This is the right-hand float of a survey catamaran, ten a year; it carries 320 N at no more than 220 mm draught and is lifted by two people from its outer side. Measure x aft from the bow, y to starboard from its middle, z from the keel. Two 30 mm square crossbeams lie flush in its top at z = 300, with M6 points at x = 465 (y = -100, -10, 80) and x = 915 (y = -100, -35, 40). Tank necks with 138 mm spigots enter at x = 579 and 790, and with 92 mm spigots at 333 and 1,062. Their flanges are 166 and 118 mm wide, and their caps 170 and 122 mm. A 4 mm thruster plate with 4.9 mm screw heads bolts underneath at x = 980 and 1,124, y = -35 and 9; nothing may hang below the keel, and a 6.5 mm lead crosses above the plate at x = 1,010. An M20 cable outlet leaves the inner side at x = 975, z = 273, an M12 vent the top at x = 681, y = 88. Cleats with M4 screws 34 mm apart sit on top at x = 60 and on the transom at z = 222. All these screws hold in self-tapping steel inserts, set flush: M6 ones 10 mm wide and 14 mm long for beams and plate, M4 ones 6.5 mm wide and 8 mm long for the cleats. Expect groundings, sun and salt.

Ten hulls a year rule out costly tools, and groundings rule out anything brittle, so this is rotomoulded HDPE with a 3 mm wall. It is 1,200 mm long and about 280 mm wide at the knuckle. It displaces 33 litres at 200 mm draught, which carries 324 N.

The top drops to z = 270 at both beams, so 30 mm profile ends flush. M6 points are blind bosses, cored 8.8 mm wide and 18 mm deep, closed at the bottom so that a screw cannot become a leak. The necks sit on flat floors in recesses.

From x = 890 to 950 the keel rises 11 mm. Plate and heads take 8.9 mm, so they stay 2.1 mm above the keel line. A rotomoulded face can stray by 1 mm, which still leaves 1.1 mm; with a rise of 9 mm it would leave the heads 0.9 mm below the line. The keel is level again from x = 960, 20 mm ahead of the first plate screws, so that the plate lies flat. An 8 mm deep groove at x = 1,010 passes the thruster lead.

Two hollow handles grow out of the outer side, with finger grooves. The mouths, vent and cable holes are cut after moulding.

The model, in build123d:

```python
"""Starboard hull. It is drawn as the port one, whose +y is the inner side, and mirrored in the last line."""

import math
from functools import cache
from build123d import *

UP = (Align.CENTER, Align.CENTER, Align.MIN)
DOWN = (Align.CENTER, Align.CENTER, Align.MAX)
CUT = Mode.SUBTRACT
AFT = (1, 0, 0)
PORT = (0, -1, 0)
STARBOARD = (0, 1, 0)
SEA = (0, 0, -1)
WALL = 3
HULL_L, HULL_H, HULL_Y = 1200, 300, 515
WAIST_Z, STERN_Z, KNUCKLE_Z = 270, 272, 250
HULL_EDGE = 7
HULL_RUN = 1240  # the sides' lines run on past the transom
HULL_STATIONS = [(0, 0), (0.03, 0.08), (0.1, 0.28), (0.22, 0.63), (0.36, 0.87), (0.5, 0.97), (0.65, 1), (0.82, 0.93), (1, 0.72)]  # share of length, share of breadth
TOPSIDE = [(KNUCKLE_Z, 8, 0, 13, 141, -141), (310, -3, 0, 13, 135, -135)]  # z, stem x, y and radius, inner side, outer side
BILGE = [(-10, 170, 16, 26, 58, -26), (55, 95, 13, 22, 84, -58), (120, 50, 9, 18, 113, -102), (185, 24, 5, 15, 132, -128), TOPSIDE[0]]  # 33 litres at the draught of 200
SKID_X, PLATE_Z, PLATE_T = (890, 950), 7, 4  # the keel rises here, so that the thruster plate and its 4.9 mm screw heads lie in its lee, even if a moulded face strays by 1
PLATE_TOP = PLATE_Z + PLATE_T
LEAD_GROOVE = (1010, 10, 8)  # x, radius and depth of the outer thruster lead's way across the keel
HULL_PROFILE = [(-30, 0, 0), (SKID_X[0], 0, 300), (SKID_X[1], PLATE_TOP, 100), (HULL_L, PLATE_TOP, 16), (HULL_L, STERN_Z, 10), (1152, STERN_Z, 40), (1098, HULL_H, 50),
                (943, HULL_H, 10), (935, WAIST_Z, 4), (806, WAIST_Z, 70), (738, HULL_H, 70), (622, HULL_H, 70), (560, WAIST_Z, 70), (445, WAIST_Z, 4), (437, HULL_H, 10), (-30, HULL_H, 0)]  # x, z, radius
FORE_CAP, AFT_CAP, BIG_CAPS = (333, 291), (1062, 285), (579, 790)  # x and floor of the small caps; x of the large ones
TEARDROP = (150, 5, 66, 58)  # x and radius of its tip, radius round the cap, lean of its side
AFT_DISH = [(68, 0, 12), (86, 13, 20), (100, 17, 0)]
BIG_DISH = [(89, -0.5, 5), (93, 26, 6), (103, 32, 0)]
SMALL_HOLE, BIG_HOLE = 92, 138
HANDLES = [(524, -130, -5.5), (1056, -126, 5)]  # x, y at the side, slant
HANDLE_Z, HANDLE_SPAN, HANDLE_OUT, HANDLE_D = 256, 104, 38, 20
BEAM_X = (465, 915)
HULL_SETTINGS = {400: ((-80, 100), (-40, 100)), 450: ((-80, 10), (-40, 35)), HULL_Y: ((-80, 100), (-40, 100)), 605: ((10, 100), (35, 100))}  # distance from the boat's middle to the hull's: y of the inserts used under each beam
BEAM_INSERTS = sorted({(x, y) for setting in HULL_SETTINGS.values() for x, bolts in zip(BEAM_X, setting) for y in bolts})
VENT_AT = (681, -88)
BOW_CLEAT_X, STERN_CLEAT_Z, CLEAT_PITCH = 60, 222, 34
THRUSTER_X = 1100
THRUSTER_MID = 13
PLATE_BOLTS = [(dx, dy) for dx in (-120, 24) for dy in (-22, 22)]  # from the middle between the thrusters
CONDUIT_AT = (975, 273)  # x, z of the battery lead's outlet in the inner side
INSERTS = {4: (6.5, 0.75, 8, 5.8), 5: (8, 1, 10, 7.2), 6: (10, 1.5, 14, 8.8)}  # thread: outer thread, its pitch, length, cored hole
INSERT_ROOM, CORE_ROOT = 4, 0.7  # room under an insert, and the lead-in of its hole
FITTING_PLAY = 0.5
BIG_FLOOR = WAIST_Z + BIG_DISH[0][1]


def rounded_outline(points, inset=0):
    """A face through (u, v, radius) corners, listed anticlockwise; with inset, the same face that much smaller."""
    with BuildSketch(mode=Mode.PRIVATE) as outline:
        Polygon(*[p[:2] for p in points], align=None)
        for u, v, radius in points:
            if radius:
                fillet(outline.vertices().sort_by_distance((u, v, 0))[0], radius)
        if inset:
            offset(amount=-inset)
    return outline.sketch


def section(*points):
    """An (r, z) outline, to be revolved about z; a third number rounds that corner."""
    return Plane.XZ * rounded_outline([(*p, 0)[:3] for p in points])


def aim(point, way=(0, 0, 1), across=None):
    """The place at a point whose z points that way."""
    return Location(Plane(origin=point, x_dir=across, z_dir=way))


def rods(places, d, length, mode=Mode.ADD):
    """Cylinders that start at each place and run along its z, or against it if the length is negative."""
    with Locations(*places):
        Cylinder(d / 2, abs(length), align=UP if length > 0 else DOWN, mode=mode)


def fair(table, x, column=1):
    """The value at x on a fair curve through a table's rows, which never overshoots them."""
    rates = [(b[column] - a[column]) / (b[0] - a[0]) for a, b in zip(table, table[1:])]
    slopes = [rates[0], *(2 * p * q / (p + q) if p * q > 0 else 0 for p, q in zip(rates, rates[1:])), rates[-1]]
    k = min(max(sum(row[0] <= x for row in table) - 1, 0), len(rates) - 1)
    h = table[k + 1][0] - table[k][0]
    t = (x - table[k][0]) / h
    return (1 + 2 * t) * (1 - t) ** 2 * table[k][column] + t * (1 - t) ** 2 * h * slopes[k] + t * t * (3 - 2 * t) * table[k + 1][column] + t * t * (t - 1) * h * slopes[k + 1]


def waterline(z, stem_x, stem_y, stem_r, inner, outer):
    """Points round a hull at one height, from the inner quarter by the stem to the outer quarter."""
    points = []
    for k in range(-14, 15):
        share, way, breadth = (k / 14) ** 2, -math.copysign(1, k), inner if k < 0 else outer
        aft = share * (HULL_RUN - stem_x)
        nose = way * stem_r * math.sqrt(aft / (aft + stem_r / 2))
        points.append(Vector(stem_x + aft, stem_y + nose + fair(HULL_STATIONS, share) * (breadth - stem_y - way * stem_r), z))
    return points


def level(normal):
    """The level step that moves a leaning side one millimetre along its normal."""
    return Vector(normal.X, normal.Y) / (normal.X ** 2 + normal.Y ** 2)


def skin(lines, closed=False):
    """A solid lofted through waterlines."""
    curves = [Edge.make_spline(p, periodic=closed, parameters=list(range(len(p) + closed))) for p in lines]
    return Solid.make_loft([Wire([c] if closed else [c, Edge.make_line(c @ 1, c @ 0)]) for c in curves])


def within(lines, wall, closed=False):
    """The waterlines that lie one wall inside these."""
    if not wall:
        return lines
    side = skin(lines, closed).faces().filter_by(GeomType.BSPLINE).sort_by(SortBy.AREA)[-1]
    return [[p - level(side.normal_at(p)) * wall for p in line] for line in lines]


def dish(profile, wall):
    """A round recess about z from its (r, z, radius) section; with wall, that much larger."""
    top = profile[-1][1] + 30
    with BuildPart(mode=Mode.PRIVATE) as recess:
        with BuildSketch(Plane.XZ):
            add(rounded_outline([(-20, profile[0][1], 0), *profile, (profile[-1][0], top, 0), (-20, top, 0)], -wall))
            split(bisect_by=Plane.YZ)
        revolve(axis=Axis.Z)
    return recess.part


def teardrop(wall):
    """The recess round the fore cap, which runs out toward the bow."""
    (x, floor), (tip_x, tip_r, round_r, lean) = FORE_CAP, TEARDROP
    a = math.asin((round_r - tip_r) / (x - tip_x))
    with BuildPart(mode=Mode.PRIVATE) as recess:
        for rise in (0, 12):
            grow = wall * math.tan(math.radians(45 - lean / 2)) + rise * math.tan(math.radians(lean))
            tip, end = [Vector(c - (r + grow) * math.sin(a), (r + grow) * math.cos(a)) for c, r in ((tip_x, tip_r), (x, round_r))]
            with BuildSketch(Plane.XY.offset(floor - wall + rise)):
                with BuildLine():
                    ThreePointArc(end, (x + round_r + grow, 0), (end.X, -end.Y))
                    ThreePointArc((tip.X, -tip.Y), (tip_x - tip_r - grow, 0), tip)
                    Line(tip, end)
                    Line((end.X, -end.Y), (tip.X, -tip.Y))
                make_face()
        loft(ruled=True)
        fillet(recess.faces().sort_by(Axis.Z)[0].edges(), 8 + wall)
    return recess.part


def handle(wall):
    """A carrying handle that grows out of the hull's outer side, at y = 0."""
    half, flare = HANDLE_SPAN / 2, HANDLE_D / 2 - wall * 1.25
    with BuildPart(mode=Mode.PRIVATE) as grip:
        with BuildLine() as path:
            FilletPolyline((-half, 16), (-half, -HANDLE_OUT), (half, -HANDLE_OUT), (half, 16), radius=13)
        with BuildSketch(Plane.XZ.offset(-16)):
            with Locations(Pos(-half, 0) * Rot(0, 0, 50)):
                Circle(HANDLE_D / 2 - wall)
        sweep(path=path.line)
        with Locations(*[(x, -HANDLE_OUT + HANDLE_D / 2 + 9.6) for x in (-25.5, -8.5, 8.5, 25.5)]):  # finger grooves
            Cylinder(11 + wall, 40, mode=CUT)
        with Locations(*[Pos(x, 18, 0) * Rot(90, 0, 70) for x in (-half, half)]):  # flared roots
            Cone(flare + 15.75, flare - 2.25, 24, align=UP)
    return grip.part


def hollow(outside, room, mouth, d):
    """The wall between a moulding's outside and its room, opened by a round mouth in a flat floor."""
    rims, faces = [Wire.make_circle(d / 2, mouth.offset(-depth)) for depth in (0, WALL)], []
    for form, rim in zip((outside, room), rims):
        floor = form.faces().filter_by(GeomType.PLANE).sort_by_distance(rim @ 0)[0]
        faces += [f for f in form.faces() if f != floor] + [floor.make_holes([rim])]
    return Solid(Shell(faces + [Solid.make_cylinder(d / 2, WALL, mouth.offset(-WALL)).faces().filter_by(GeomType.CYLINDER)[0]]))


def cores(holes, wall):
    """The tips of the mould's loose pins, which core the inserts' holes; with wall, the blind bosses that grow on them."""
    pins = []
    for use in [use for use in holes if use in INSERT_THREADS]:
        *_, long, hole = INSERTS[INSERT_THREADS[use]]
        r, deep = hole / 2 + wall, long + INSERT_ROOM + wall
        with BuildPart(mode=Mode.PRIVATE) as pin:
            revolve(section((0, -deep), (r, -deep, 1 + wall), (r, -wall - CORE_ROOT), (r + CORE_ROOT + 1, 1 - wall), (0, 1 - wall)), Axis.Z)
        pins += [place * pin.part for place in holes[use]]
    return pins


@cache
def hull_body(wall=0):
    """The port hull as the halves of its mould give it; with wall, the room inside."""
    bilge, topside = [within([waterline(*row) for row in rows], wall) for rows in (BILGE, TOPSIDE)]
    with BuildPart(mode=Mode.PRIVATE) as form:
        add([skin(bilge), skin([bilge[-1], topside[-1]])])
        profile = extrude(Plane.XZ * rounded_outline(HULL_PROFILE, wall), amount=200, both=True, mode=Mode.INTERSECT)
        sides = form.faces().filter_by(GeomType.BSPLINE)
        fillet([e for side in sides for e in side.edges() if e.bounding_box().size.Z > 1 or abs(e.center().Z - KNUCKLE_Z) > 1], HULL_EDGE - wall)
        add(teardrop(wall), mode=CUT)
        add(Pos(AFT_CAP[0], 0, AFT_CAP[1]) * dish(AFT_DISH, wall), mode=CUT)
        for x in BIG_CAPS:
            add(Pos(x, 0, WAIST_Z) * dish(BIG_DISH, wall), mode=CUT)
        for x, y, slant in HANDLES:
            add(Pos(x, y, HANDLE_Z) * Rot(0, 0, slant) * handle(wall) & profile)
        x, r, deep = LEAD_GROOVE
        rods([aim((x, -100, PLATE_TOP + deep - r), STARBOARD)], 2 * (r + wall), 200, CUT)
    return form.part


def cored(body, holes, wall):
    with BuildPart(mode=Mode.PRIVATE) as form:
        add(body)
        add(cores(holes, wall), mode=CUT)
    return form.part


@cache
def hull_form(wall=0):
    return cored(hull_body(wall), hull_holes(), wall)


def on_side(form, start, way):
    """The place where a line first meets a moulding's side, z pointing out of it."""
    point, normal = min(form.find_intersection_points(Axis(start, way)), key=lambda hit: (hit[0] - Vector(start)).length)
    return aim(point, normal)


@cache
def hull_holes():
    """Places of the port hull's holes, by what goes into them."""
    topside = skin([waterline(*row) for row in TOPSIDE]).faces().sort_by(SortBy.AREA).filter_by(GeomType.BSPLINE)[-1]
    return {"beam": [aim((x, y, WAIST_Z)) for x, y in BEAM_INSERTS],
            "plate": [aim((THRUSTER_X + x, THRUSTER_MID + y, PLATE_TOP), SEA) for x, y in PLATE_BOLTS],
            "cleat": [aim((BOW_CLEAT_X + k * CLEAT_PITCH / 2, 0, HULL_H)) for k in (-1, 1)] + [aim((HULL_L, k * CLEAT_PITCH / 2, STERN_CLEAT_Z), AFT) for k in (-1, 1)],
            "vent": [aim((*VENT_AT, HULL_H))],
            "conduit": [on_side(topside, (CONDUIT_AT[0], 300, CONDUIT_AT[1]), PORT)]}


INSERT_THREADS = {"beam": 6, "plate": 6, "cleat": 4, **dict.fromkeys(("sounder", "sink", "rack", "mount", "blank"), 5)}  # cored, and blind
HOLE_SIZES = {use: d + FITTING_PLAY for use, d in (("inertial", 4), ("tray", 5), ("vent", 12), ("gland", 16), ("switch", 16), ("lead", 20), ("conduit", 20), ("camera", 20), ("harness", 25))}  # drilled
HULL_MOUTHS = [(*FORE_CAP, SMALL_HOLE), (*AFT_CAP, SMALL_HOLE), *((x, BIG_FLOOR, BIG_HOLE) for x in BIG_CAPS)]  # x, floor, diameter


def drills(holes):
    return [Solid.make_cylinder(HOLE_SIZES[use] / 2, WALL + 7, Plane(place).offset(-WALL - 4)) for use, places in holes.items() if use in HOLE_SIZES for place in places]


@cache
def make_port_hull():
    (x, floor, d), *others = HULL_MOUTHS
    with BuildPart() as hull:
        add(hollow(hull_form(), hull_form(WALL), Plane((x, 0, floor)), d))
        add([Solid.make_cylinder(d / 2, WALL + 2, Plane((x, 0, floor - WALL - 1))) for x, floor, d in others] + drills(hull_holes()), mode=CUT, clean=False)
    return hull.part


result = mirror(make_port_hull(), Plane.XZ)
```
